This centre section of a 39 × 19 mm model servo joins a top housing at 23 mm and a base at 3.6 mm above the servo's underside; 50,000 are needed a year. Along its centreline from mid-length it carries: at +10, a 5 × 9 × 3 mm bearing by its bore (underside at 24.8, 140 N), over a 12 mm potentiometer whose 3 mm shaft passes through, held by a 2 × 6 mm tapping screw at +2 through a 1.5 mm ear (upper face at 15); at −0.8, a 1.5 mm gear pin from 17.2 up; at −10.2, a 1.2 mm pin from 25.2 up; at −9.8, a 15 × 16 mm motor, face at 20, with a 4 mm nose, a 3.2 mm pinion up to 22.7 and a 1.5 mm locating hole 4.5 mm aside. Wheels of 15.9 mm (at −0.8, from 21.2) and 15.8 mm (at −10.2, from 22.5, with a 7.4 mm hollow up to 28) run above. It must stop the output's lug (6 mm off axis, 40° wide, underside at 22.9, pointing to the + end at mid-travel) after 180° at 107 N, pass 2 mm screws on 14.4 × 34.4 mm, admit a 5.8 × 2.8 mm rubber lead neck at the + end, from 3.6 up, hold down a board at 3.6, and exclude dust.

The motor and the lower seats of the gears should sit in one piece, so that their centres hold. I mould it in PA6-GF30 with a gear deck across the top. The first wheels run in a well 2 mm deep over a 1 mm floor.

The 1.2 mm pin stands only 0.4 mm from the motor's axis, where the pinion is. A 6.4 mm hood therefore covers the pinion, open on the side where the first wheel meshes, and a 3.6 mm boss on the hood takes the pin. The bearing sits on a hollow 4.99 mm spigot, so the potentiometer's shaft can pass through it.

Each stop is a rib from the spigot's boss to the wall, so the lug's 107 N doesn't rest on a free post.

Below, a cradle steadies the motor and a 1.46 mm peg clocks it. The potentiometer's pocket leaves 0.15 mm a side for it to centre itself. Four long ribs reach down to the board. Lips and a 0.6 × 0.4 mm seal groove locate and close the upper seam. Tall walls draft 0.5°.

CAD program (CadQuery, mm):

```python
"""Middle case."""

import math
import cadquery as cq

CASE_L, CASE_W, CASE_R = 39, 19, 1.5  # at the upper seam; drops into the standard 40 x 20 servo opening
WALL = 1.1
DRAFT = 0.5  # on the tall walls
SHORT_DRAFT = 1  # on short walls, ribs and bosses
LOW_SEAM = 3.6
DECK = 23  # the gear deck and the upper seam
DECK_T, WELL, DECK_RECESS = 1, 2, 0.8  # the floor of the well in which the first two wheels run; the rest of the deck is recessed less
SCREW_X, SCREW_Y = 14.4, 34.4  # case screw pattern
SCREW_PILOT = 1.6
SCREW_CLEAR = 2.2
COLUMN_R = 2.1
LIP_T, LIP_H, LIP_PLAY, LIP_GAP = 0.8, 0.8, 0.08, 2.3  # the lips end LIP_GAP from the screws
DECK_LIPS = ((-7, -4), (8.6, SCREW_Y / 2 - LIP_GAP))  # the side lips stand clear of the wheels and the stops
SEAL_W, SEAL_L, SEAL_R = 17.6, 37.6, 1  # the middle of both seams' grooves
SEAL_GROOVE_W = 0.6
SEAL_GROOVE_H = 0.4
LEAD_IN = 0.3
ROOT_R = 0.35  # in inside corners
FIT_PLAY = 0.04  # pilots
PIN_PRESS = 0.01  # of the gear pins at both ends; they go deeper into the deck, and stay there
RING_PLAY = 0.01


class Mesh:
    def __init__(self, module, pinion, wheel, distance, pressure_angle, shift, addenda, dedendum):
        self.module, self.pinion, self.wheel, self.distance = module, pinion, wheel, distance
        self.pressure_angle, self.addenda = pressure_angle, addenda
        self.shift, self.dedendum = shift, dedendum  # shift and dedendum: the pinion's; the wheel's shift follows from the distance


MESH_1 = Mesh(0.3, 8, 52, 9, 20, 0.5, (0.85, 1), 1.4)  # motor to first gear; the fine teeth are deep, for the scatter of their centres
MESH_2 = Mesh(0.3, 11, 51, 9.4, 20, 0.55, (0.85, 1), 1.35)  # first to second gear
MESH_4 = Mesh(0.6, 10, 25, 10.8, 25, 0.4, (0.9, 1), 1.2)  # third to output gear
MIDDLE_PIN_D, MIDDLE_PIN_L, END_PIN_D, END_PIN_L, PIN_TOP = 1.5, 18, 1.2, 10, 35.2
TIP_ROOM = 0.15
FIRST_Z = 21.2
SECOND_Z = 22.5
BELL_DEPTH = 5.5
WHEEL_Z = 24.9
HOOD_D, HOOD_TOP, HOOD_ROOM_TOP, PIN_BOSS_D = 6.4, 24.2, 23.2, 3.6


class Bearing:
    def __init__(self, bore, outside, width, inner, relief):
        self.bore, self.outside, self.width = bore, outside, width
        self.inner, self.relief = inner, relief  # inner: across the inner ring; relief: inside the outer ring


LOWER_BEARING, LOWER_BEARING_Z = Bearing(5, 9, 3, 6.2, 7.8), 24.8  # MR95
BEARING_RELIEF = 0.3
OUTPUT_BOSS_D = 7.6
LUG_ANGLE = 40
POST_ANGLE = 20
POST_R = 8.6
TRAVEL = 180  # between the stops
OUTPUT_Y = 10
MOTOR_D = 15
MOTOR_NOSE_D = 4
MOTOR_KEY_X, MOTOR_KEY_D, MOTOR_KEY_H = 4.5, 1.5, 0.7  # one hole in the motor's face takes a peg of the deck, which sets its tags and their polarity
MOTOR_PLAY, CRADLE_DEPTH, CRADLE_T = 0.1, 8, 1
POT_D = 12
POT_H = 6.5
POT_SHAFT_D = 3
POT_EAR_R, POT_EAR_T, POT_SCREW_L, POT_POCKET_H, POT_POCKET_T = 8, 1.5, 6, 2.5, 0.9
POT_FLOAT = 0.15  # a side: the potentiometer centres itself on the output before its screw is tightened
BOARD_Z = 2.8
BOARD_T = 0.8
BOARD_W = 15
HOLDER_W = 1.2
HOLDER_L = 2
NECK_W = 5.8
NECK_H = 2.8
NECK_SQUEEZE = 0.4


def involute(angle):
    return math.tan(angle) - angle


def wheel_shift(mesh):
    alpha, teeth = math.radians(mesh.pressure_angle), mesh.pinion + mesh.wheel
    working = math.acos(mesh.module * teeth / 2 * math.cos(alpha) / mesh.distance)
    return (involute(working) - involute(alpha)) * teeth / 2 / math.tan(alpha) - mesh.shift


def wheel_tip_r(mesh):
    return mesh.module * (mesh.wheel / 2 + mesh.addenda[1] + wheel_shift(mesh))


def lean(height, angle):
    return height * math.tan(math.radians(angle))


def polar(radius, angle):
    return radius * math.cos(math.radians(angle)), radius * math.sin(math.radians(angle))


MIDDLE_Y = OUTPUT_Y - MESH_4.distance
END_Y = MIDDLE_Y - MESH_2.distance
MOTOR_Y = MIDDLE_Y - MESH_1.distance
FLARE = lean(DECK - LOW_SEAM, DRAFT)  # the case is this much a side wider at the lower seam
LOW_W, LOW_L, LOW_R = CASE_W + 2 * FLARE, CASE_L + 2 * FLARE, CASE_R + FLARE
WELL_FLOOR = DECK - WELL
UNDER_DECK = WELL_FLOOR - DECK_T
BOARD_TOP = BOARD_Z + BOARD_T
RIM = WALL + LIP_PLAY + LIP_T  # a wall with the lip's ledge
MIDDLE_PIN_Z, END_PIN_Z = PIN_TOP - MIDDLE_PIN_L, PIN_TOP - END_PIN_L
HOOD_ROOM_D = MOTOR_NOSE_D + FIT_PLAY
POT_Z = UNDER_DECK - POT_H
SOCKET_Z = LOWER_BEARING_Z + LOWER_BEARING.width + BEARING_RELIEF


def level(z):
    return cq.Workplane("XY", origin=(0, 0, z))


def cone(bottom_r, top_r, height, y, z, x=0):
    """An upright cone that stands on (x, y, z)."""
    return cq.Solid.makeCone(bottom_r, top_r, height, pnt=cq.Vector(x, y, z), dir=cq.Vector(0, 0, 1))


def rounded_sketch(width, length, radius):
    return cq.Sketch().rect(width, length).vertices().fillet(radius).reset()


def room_sketch(width, length, column_r, corner_r=0):
    """The inside of a case part, between its four screw columns."""
    outer = ">X or <X or >Y or <Y"
    room = (
        cq.Sketch()
        .rect(width, length)
        .rarray(width, length, 2, 2)
        .rect(width - SCREW_X + 2 * column_r, length - SCREW_Y + 2 * column_r, mode="s")
        .reset()
        .vertices(f"not({outer})")
        .fillet(column_r)
        .reset()
    )
    if corner_r:
        room = room.vertices(outer).fillet(corner_r).reset()
    return room


def wheel_room(y, mesh):
    """What a wheel needs in the deck, and on its way down."""
    radius, height = wheel_tip_r(mesh) + TIP_ROOM, SOCKET_Z - WELL_FLOOR
    return cone(radius, radius + lean(height, DRAFT), height, y, WELL_FLOOR)


def relief_notch():
    """The opening that squeezes the strain relief's neck."""
    return (
        level(LOW_SEAM)
        .center(0, LOW_L / 2)
        .rect(NECK_W - NECK_SQUEEZE, 4 * WALL)
        .extrude(NECK_H - NECK_SQUEEZE, taper=SHORT_DRAFT)
    )


cradle_z, motor_r, recess_z = UNDER_DECK - CRADLE_DEPTH, MOTOR_D / 2 + MOTOR_PLAY, DECK - DECK_RECESS
lip_x, lip_y = CASE_W / 2 - RIM + LIP_T / 2, CASE_L / 2 - RIM + LIP_T / 2
case = level(LOW_SEAM).placeSketch(rounded_sketch(LOW_W, LOW_L, LOW_R)).extrude(DECK - LOW_SEAM, taper=DRAFT)
inside = (
    level(LOW_SEAM)
    .placeSketch(room_sketch(LOW_W - 2 * WALL, LOW_L - 2 * WALL, COLUMN_R, 0.6))
    .extrude(UNDER_DECK - LOW_SEAM, taper=DRAFT)
    .faces(">Z")
    .edges()
    .fillet(ROOT_R)
)
case = case.cut(inside).cut(relief_notch())

# on the deck: the well, the hood over the motor pinion, the end pin's boss, the bearing's boss and the travel stops
recess = (
    level(DECK)
    .placeSketch(room_sketch(CASE_W - 2 * RIM, CASE_L - 2 * RIM, COLUMN_R))
    .extrude(-DECK_RECESS, taper=3 * SHORT_DRAFT)
)
case = case.cut(recess).cut(wheel_room(END_Y, MESH_2))
for y, d, top in ((END_Y, HOOD_D, HOOD_TOP), (END_Y, PIN_BOSS_D, SECOND_Z + BELL_DEPTH),
                  (OUTPUT_Y, OUTPUT_BOSS_D, WHEEL_Z - 1), (OUTPUT_Y, LOWER_BEARING.inner, LOWER_BEARING_Z)):
    case = case.union(cone(d / 2 + lean(top - WELL_FLOOR, SHORT_DRAFT), d / 2, top - WELL_FLOOR, y, WELL_FLOOR))
stop = (TRAVEL + LUG_ANGLE) / 2
stop_h = WHEEL_Z - 0.4 - recess_z
for start in (90 + stop, 90 - stop - POST_ANGLE):  # each stop is a rib from the boss to the wall
    end = start + POST_ANGLE
    wedge = (
        level(recess_z)
        .center(0, OUTPUT_Y)
        .polyline([polar(LOWER_BEARING.bore / 2, start), polar(2 * POST_R, start),
                   polar(2 * POST_R, end), polar(LOWER_BEARING.bore / 2, end)])
        .close()
        .extrude(stop_h, taper=DRAFT)
    )
    case = case.union(wedge.intersect(cone(POST_R, POST_R - lean(stop_h, DRAFT), stop_h, OUTPUT_Y, recess_z)))
case = case.cut(wheel_room(MIDDLE_Y, MESH_1))
case = case.union(level(WELL_FLOOR).center(0, MIDDLE_Y).circle(PIN_BOSS_D / 2).extrude(FIRST_Z - WELL_FLOOR))  # thrust pad
case = case.union(
    level(LOWER_BEARING_Z)
    .center(0, OUTPUT_Y)
    .circle((LOWER_BEARING.bore - RING_PLAY) / 2)
    .extrude(LOWER_BEARING.width)
    .faces(">Z")
    .edges()
    .chamfer(LEAD_IN)
)

# locating lips and the seal's groove
lips = [(0, lip_y, SCREW_X - 2 * LIP_GAP, LIP_T)]
for start, end in DECK_LIPS:
    lips += [(x, (start + end) / 2, LIP_T, end - start) for x in (-lip_x, lip_x)]
for x, y, width, length in lips:
    case = case.union(
        level(DECK)
        .center(x, y)
        .rect(width, length)
        .extrude(LIP_H, taper=3 * SHORT_DRAFT)
        .faces(">Z")
        .edges()
        .fillet(LEAD_IN)
    )
groove, island = (
    level(DECK)
    .placeSketch(rounded_sketch(SEAL_W + grow, SEAL_L + grow, SEAL_R + grow / 2))
    .extrude(-SEAL_GROOVE_H)
    for grow in (SEAL_GROOVE_W, -SEAL_GROOVE_W)
)
case = case.cut(groove.cut(island))

# under the deck: the motor's cradle, a cross wall and three ribs
inner_w, inner_end = CASE_W - WALL, (CASE_L - WALL) / 2
case = case.union(
    level(UNDER_DECK)
    .center(0, MOTOR_Y + motor_r + CRADLE_T / 2)
    .rect(inner_w, CRADLE_T)
    .extrude(POT_EAR_T - POT_H, taper=DRAFT)
)
rib_x = (motor_r + inner_w / 2) / 2
case = case.union(
    level(UNDER_DECK)
    .pushPoints([(-rib_x, MOTOR_Y), (rib_x, MOTOR_Y)])
    .rect(inner_w / 2 - motor_r, CRADLE_T)
    .extrude(cradle_z - UNDER_DECK, taper=DRAFT)
)
case = case.union(
    level(UNDER_DECK)
    .center(0, (MOTOR_Y - motor_r - inner_end) / 2)
    .rect(CRADLE_T, inner_end + MOTOR_Y - motor_r)
    .extrude(cradle_z - UNDER_DECK, taper=DRAFT)
)
case = case.cut(cone(motor_r + LEAD_IN, motor_r, 1, MOTOR_Y, cradle_z))
case = case.union(  # the peg that clocks the motor
    level(UNDER_DECK)
    .center(MOTOR_KEY_X, MOTOR_Y)
    .circle((MOTOR_KEY_D - FIT_PLAY) / 2)
    .extrude(-MOTOR_KEY_H)
    .faces("<Z")
    .edges()
    .chamfer(LEAD_IN)
)

# the potentiometer's pocket and screw boss, and the middle pin's boss on the cross wall
pocket_r = POT_D / 2 + POT_FLOAT
pocket_z = UNDER_DECK - POT_POCKET_H
case = case.union(cone(pocket_r + POT_POCKET_T, pocket_r + POT_POCKET_T + lean(POT_POCKET_H, SHORT_DRAFT), POT_POCKET_H, OUTPUT_Y, pocket_z))
case = case.cut(cone(pocket_r + 0.05 + LEAD_IN, pocket_r - 0.05, LEAD_IN + 0.1, OUTPUT_Y, pocket_z))
for y, height in ((MOTOR_Y + motor_r + PIN_BOSS_D / 2 + 0.15, UNDER_DECK - MIDDLE_PIN_Z + DECK_T), (OUTPUT_Y - POT_EAR_R, POT_H - POT_EAR_T)):
    case = case.union(cone(PIN_BOSS_D / 2, PIN_BOSS_D / 2 + lean(height, SHORT_DRAFT), height, y, UNDER_DECK - height))
case = case.cut(cone(pocket_r + lean(POT_H, SHORT_DRAFT), pocket_r, POT_H, OUTPUT_Y, POT_Z))
pilot_l = POT_SCREW_L - POT_EAR_T + 0.6
case = case.cut(cone(SCREW_PILOT / 2, SCREW_PILOT / 2 - lean(pilot_l, DRAFT), pilot_l, OUTPUT_Y - POT_EAR_R, POT_Z + POT_EAR_T))

# four ribs clamp the board's corners on the bottom cover's ledges
case = case.union(
    level(UNDER_DECK)
    .rarray(BOARD_W - HOLDER_W, SCREW_Y - 2 * HOLDER_L, 2, 2)
    .rect(HOLDER_W, HOLDER_L)
    .extrude(BOARD_TOP - UNDER_DECK, taper=DRAFT)
)

# holes: motor pilot, pinion room, potentiometer shaft, gear pins, case screws
pilot_r = HOOD_ROOM_D / 2
case = case.cut(
    cq.Workplane("XZ", origin=(0, MOTOR_Y, 0))
    .polyline([(0, UNDER_DECK), (pilot_r + LEAD_IN, UNDER_DECK), (pilot_r, UNDER_DECK + LEAD_IN), (pilot_r, WELL_FLOOR),
               (pilot_r - 0.1, HOOD_ROOM_TOP), (0, HOOD_ROOM_TOP)])
    .close()
    .revolve(360, (0, 0, 0), (0, 1, 0))
)
case = case.cut(cone(POT_SHAFT_D / 2 + 2 * POT_FLOAT, POT_SHAFT_D / 2 + POT_FLOAT, SOCKET_Z - UNDER_DECK, OUTPUT_Y, UNDER_DECK))
for y, d, floor, mouth in ((MIDDLE_Y, MIDDLE_PIN_D, MIDDLE_PIN_Z, FIRST_Z), (END_Y, END_PIN_D, END_PIN_Z, SECOND_Z + BELL_DEPTH)):
    case = case.cut(level(floor).center(0, y).circle((d - PIN_PRESS) / 2).extrude(mouth - floor))
    case = case.cut(cone(d / 2 - 0.1, d / 2 + 0.15, 0.25, y, mouth - 0.25))
for x in (-SCREW_X / 2, SCREW_X / 2):
    for y in (-SCREW_Y / 2, SCREW_Y / 2):
        case = case.cut(cone(SCREW_CLEAR / 2 + FLARE, SCREW_CLEAR / 2, DECK - LOW_SEAM, y, LOW_SEAM, x))

result = case
```
